The left wall of a drawer box rides on a steel runner. Datum: x inwards from its outer face, y back from the drawer front, z up from its underside.

- Drawer front, at y = 0: bolts for 15 mm cams at x = 8, z = 45 and 109, cam centres at y = 34; an 8 mm dowel, 20 mm proud, at z = 77.
- Bottom panel: 3 mm thick, underside at z = 12, edge at x = 10.5, along the whole box.
- Drawer back: 16 thick, centred at y = 284, held by 4 mm screws at z = 45 and 109.
- Runner: flange under the wall, 3.5 x 13 screws from below at x = 6, y = 42, 152 and 252.
- Load: 63 N; fully open, the runner's wheel pushes up with 170 N at y = 231.
- Room: 155 mm high, 340 long.
- 6,000 a year.

Standing on edge, a board is far stiffer than 170 N needs, so the joints decide the thickness: 16 mm puts the cam bolts in the middle of the edge. The wall is foil-faced MDF, 300 long to match the runner's screws, and 140 high.

The bottom slides into a groove 3.5 wide and 6 deep on the inner face. This depth gives the panel 0.5 mm of play and leaves 10 mm of wall. It also stays clear of the runner's screws, which come up beside it: their pilots end less than 3 mm away.

Cam bores open inwards, 12.5 deep, so the outer face next to the runner stays smooth. The two screws for the back are countersunk into that face for the same reason. The groove runs the full length, as one pass of a saw.

CAD program (FreeCAD, mm):

```python
"""Left drawer side. Here x = 0 is the middle of its thickness, 8 mm inwards from the outer face."""

import FreeCAD as App
import Part
from FreeCAD import Vector

LEFT = -1
BOARD = 16
THICK = 18
RUNNER_L = 300
DRAWER_SCREWS = (40, 150, 250)
DRAWER_SCREW_IN = 6
RUNNER_SET = 2
BOX_H, BOX_BACK_Y, BOX_SCREW_Z = 140, RUNNER_L - BOARD, (45, 109)
GROOVE_Z = 12
GROOVE_W = 3.5
GROOVE_DEPTH = 6
CAM_D, CAM_H, CAM_BACK = 15, 12, 34
BOLT_HOLE = 8
DOWEL_D, DOWEL_L, DOWEL_IN = 8, 30, 10
BOX_CAMS, BOX_DOWELS = (45, 109), (77,)
CLEAR = 4.5
SINK = 8
SMALL_PILOT = 2.5
BLIND = 12

hand = LEFT

inner_x = -hand * BOARD / 2
outer_x = hand * BOARD / 2
inwards = Vector(-hand, 0, 0)
outwards = Vector(hand, 0, 0)
back = Vector(0, 1, 0)
up = Vector(0, 0, 1)

part = Part.makeBox(BOARD, RUNNER_L, BOX_H, Vector(-BOARD / 2, 0, 0))

groove_x = -hand * (BOARD - GROOVE_DEPTH) / 2
groove = Part.makeBox(
    GROOVE_DEPTH, RUNNER_L, GROOVE_W, Vector(groove_x - GROOVE_DEPTH / 2, 0, GROOVE_Z)
)
part = part.cut(groove)

holes = []

# The half of a cam joint that lies in a board's edge; the cams show on the inner face.
for z in BOX_CAMS:
    holes.append(Part.makeCylinder(CAM_D / 2, CAM_H + 0.5, Vector(inner_x, CAM_BACK, z), outwards))
    holes.append(Part.makeCylinder(BOLT_HOLE / 2, CAM_BACK - BOLT_HOLE / 2, Vector(0, 0, z), back))
for z in BOX_DOWELS:
    holes.append(Part.makeCylinder(DOWEL_D / 2, DOWEL_L - DOWEL_IN + 0.5, Vector(0, 0, z), back))

for z in BOX_SCREW_Z:
    head = Vector(outer_x, BOX_BACK_Y, z)
    holes.append(Part.makeCylinder(CLEAR / 2, THICK, head, inwards))
    holes.append(Part.makeCone(SINK / 2, 0, SINK / 2, head, inwards))

for y in DRAWER_SCREWS:
    pos = Vector(hand * (BOARD / 2 - DRAWER_SCREW_IN), RUNNER_SET + y, 0)
    holes.append(Part.makeCylinder(SMALL_PILOT / 2, BLIND, pos, up))

for hole in holes:
    part = part.cut(hole)

result = part.removeSplitter()
Part.show(result)
```
